Please design the push button with which a child of three records a message on our toy robot. It will be pressed gently, and also punched.

Measure from the switch's centre line, with z forward from the chest pocket's floor. The switch's plunger ends at z -5, under a 5.1 hole in that floor; it travels 0.25 and may take 15 N. A soft buffer, 4 across and 1.6 thick, with a stem 2 across and 2.5 long, comes between; leave 0.1 of gap. It takes about 15 N to squeeze the buffer by 0.45.

The frame in front has an opening 0.25 outside the smooth symmetrical curve (0, 12), (7.5, 11.1), (12.5, 8.2), (14.2, 2.7), (12.2, -4.4), (7, -10.4), (0, -12.7). Its face is a sphere of radius 55 with apex at z 12.2; its inner face has its apex at z 10.5. There is free room behind it above and below the opening. Yearly need: 100,000.

A punch must not reach the switch, so the stop decides the heights. Closing the switch takes 0.1 of gap and 0.25 of travel. The button's rim stands 0.8 above the pocket's floor, which leaves 0.45 for the buffer to squeeze. The switch then feels about 15 N, and the rim passes the rest to the floor.

It is a hollow cap of injection-moulded ABS, with sides of 1.3 and a top of about 1.6. The face has the frame's radius of 55 and lies 0.2 below it.

Two shoulders, 9 wide, reach 1.1 out above and below and sit 0.25 behind the frame, so the button can't fall out. A full flange isn't needed for that.

A central post of 4.6 runs back through the floor's 5.1 hole and ends at z -3.3, just where the buffer begins. Its 1.86 hole grips the buffer's 2 mm stem, so no glue is used.

CAD program (CadQuery, mm):

```python
"""Record button. The switch's centre line is at x = 0, y = 127; z points forward, and the chest pocket's floor is at z = 22."""

import math
import cadquery as cq

DRAFT = 1.0
PIN_DRAFT = 0.7
BORE_DRAFT = 0.55
FAR = 45  # beyond the button's face
PILOT = 1.8
POST_D = 4.6
CHEST_Y = 127  # height of the switch's centre line
CHEST_DOME_R = 55
BEZEL_APEX = 34.2
BEZEL_FLOOR = 22
BUTTON = [(0, 139), (7.5, 138.1), (12.5, 135.2), (14.2, 129.7), (12.2, 122.6), (7, 116.6), (0, 114.3)]
MAIN_BOARD_Z = 12
TACT_H = 5
TACT_GAP = 0.1
BUTTON_FLOAT = 0.25
BUTTON_STOP = 0.8
BUFFER_T = 1.6


def slope(degrees):
    return math.tan(math.radians(degrees))


def both_sides(half):
    """A closed outline from its right half, which starts and ends on the middle line."""
    return [*half, *[(-x, y) for x, y in half[-2:0:-1]]]


def outline(points, z, inset):
    """A closed spline through clockwise points at height z, drawn in by inset."""
    spots = [cq.Vector(x, y, z) for x, y in points]
    down = cq.Vector(0, 0, -1)
    moved, parameters = [], [0]
    for a, b, c in zip(spots[-1:] + spots[:-1], spots, spots[1:] + spots[:1]):
        before, after = down.cross((b - a).normalized()), down.cross((c - b).normalized())
        moved.append(b + (before + after).normalized() * inset)
        parameters.append(parameters[-1] + (c - b).Length)
    return cq.Wire.assembleEdges([cq.Edge.makeSpline(moved, periodic=True, parameters=parameters)])


def pin(at, d, z0, z1, draft):
    """A round pin, d across at z0, narrowing toward z1 by its draft (widening, if that is negative)."""
    length = z1 - z0
    return cq.Workplane(obj=cq.Solid.makeCone(d / 2, d / 2 - length * slope(draft), length, cq.Vector(*at, z0)))


def post(at, tip):
    """A post whose hole takes the buffer's stem at the level tip."""
    pilot = pin(at, PILOT + 0.06, tip - 1, FAR + 1, BORE_DRAFT)
    return pin(at, POST_D, tip, FAR, -PIN_DRAFT).cut(pilot)


def chest_dome(y, apex):
    return (
        cq.Workplane("XY")
        .sphere(CHEST_DOME_R)
        .rotate((0, 0, 0), (0, 1, 0), 90)
        .translate((0, y, apex - CHEST_DOME_R))
    )


def chest_plate(half, z0, inset, apex):
    points = both_sides(half)
    top_inset = inset + (FAR - z0) * slope(1.2 * DRAFT)
    prism = cq.Solid.makeLoft([outline(points, z0, inset), outline(points, FAR, top_inset)], True)
    return cq.Workplane(obj=prism).intersect(chest_dome(CHEST_Y, apex))


rim, tip = BEZEL_FLOOR + BUTTON_STOP, MAIN_BOARD_Z + TACT_H + TACT_GAP + BUFFER_T  # the rim stops a hard push

button = chest_plate(BUTTON, rim, 0, BEZEL_APEX - 0.2).faces("%SPHERE").edges().fillet(0.6)

# shoulders under the bezel
height = FAR - (rim - 1)
narrowing = 2 * height * slope(DRAFT)
band = (
    cq.Workplane("XY", origin=(0, CHEST_Y, rim - 1))
    .rect(9, 40)
    .workplane(offset=height)
    .rect(9 - narrowing, 40 - narrowing)
    .loft(ruled=True)
)
shoulders = chest_plate(BUTTON, rim, -1.1, BEZEL_APEX - 1.7 - BUTTON_FLOAT).intersect(band)

result = (
    button.union(shoulders)
    .cut(chest_plate(BUTTON, rim - 1, 1.3, BEZEL_APEX - 1.8))
    .union(post((0, CHEST_Y), tip).intersect(chest_dome(CHEST_Y, BEZEL_APEX - 1)))
)
```
